A robot wrist with an ISO 9409-1-50-4-M6 face (31.5 mm recess, four M6 on 50 mm, 6 mm dowel hole at y 25) has to carry a gripper and a camera side by side. Measure x and y from the wrist's axis, on its face. The gripper's centreline is y -47, and its body is 43 mm wide. Its two end blocks have M3 threads at x ±100, y -34 and -60, and its rail has M3 holes every 20 mm from x -80 to 80.

The camera, 55 x 84 mm and centred at x 145, y -31, has M3 threads at x 127 and 163, y -56 and -6. Both hang below. A 3 kg cassette hangs from the gripper, over people's equipment in a cleanroom. We need 100 a year, and the tool should come off the wrist in one piece.

Gripper and camera must keep their places relative to each other, so a single 8 mm 6061 plate holds both, milled on both faces, tumbled and anodised. A 3 mm high pilot of 31.46 mm centres it in the wrist's recess, and a pressed dowel sets its angle.

Four countersunk M6 screws go up into the wrist from below. Their heads end 1.1 mm from the gripper's side, so the whole tool comes off without being taken apart. The screws for end blocks and camera come from above and are countersunk flush. The rail is held at every second hole, by five M3 threads in the plate.

The cassette's 29 N acts 47 mm off the axis, a moment of 1.4 N m, which stresses the plate by less than 2 MPa. The thickness serves the countersinks and threads. The outline tapers from the wrist toward gripper and camera to save weight, with its corners rounded to 3 mm.

CAD program (CadQuery, mm):

```python
"""Tool plate."""

import cadquery as cq

CLEAR = {2.5: 2.9, 3: 3.4, 4: 4.5, 5: 5.5, 6: 6.6, 8: 9}
SINK = 2.24  # ISO 10642 head across, in diameters
TOOL_PCD = 50
TOOL_PILOT = 31.5
TOOL_PLATE_T = 8
GRIP_Y = -47
GRIP_HALF = 104
GRIP_W = 40
END_T = 8
TOOL_RAIL_HOLES = range(-80, 81, 20)
TOOL_RAIL_SCREWS = TOOL_RAIL_HOLES[::2]
CAMERA = (55, 84, 27)
CAMERA_AT = (145, -31)

END_SCREWS = [(s * (GRIP_HALF - END_T / 2), GRIP_Y + t * 13) for s in (1, -1) for t in (1, -1)]
CAMERA_SCREWS = [(CAMERA_AT[0] + s * 18, CAMERA_AT[1] + t * 25) for s in (1, -1) for t in (1, -1)]

end = CAMERA_AT[0] + CAMERA[0] / 2 - 2
edge = [(-GRIP_HALF, GRIP_Y - GRIP_W / 2), (end, GRIP_Y - GRIP_W / 2), (end, 3), (60, 3), (24, 34), (-24, 34), (-60, GRIP_Y + GRIP_W / 2), (-GRIP_HALF, GRIP_Y + GRIP_W / 2)]
top = cq.Workplane("XY")
plate = (
    cq.Workplane("XY")
    .polyline(edge)
    .close()
    .extrude(-TOOL_PLATE_T)
    .edges("|Z")
    .fillet(3)
    .copyWorkplane(top)
    .circle((TOOL_PILOT - 0.04) / 2)
    .extrude(3)
    .faces("<Z")
    .workplane(origin=(0, 0, 0))
    .polarArray(TOOL_PCD / 2, 45, 360, 4)
    .cskHole(CLEAR[6], SINK * 6, 90)
    .copyWorkplane(top)
    .pushPoints([(0, TOOL_PCD / 2)])
    .hole(5.98)
    .pushPoints(END_SCREWS + CAMERA_SCREWS)
    .cskHole(CLEAR[3], SINK * 3, 90)
    .pushPoints([(x, GRIP_Y) for x in TOOL_RAIL_SCREWS])
    .hole(3)
)

result = plate
```
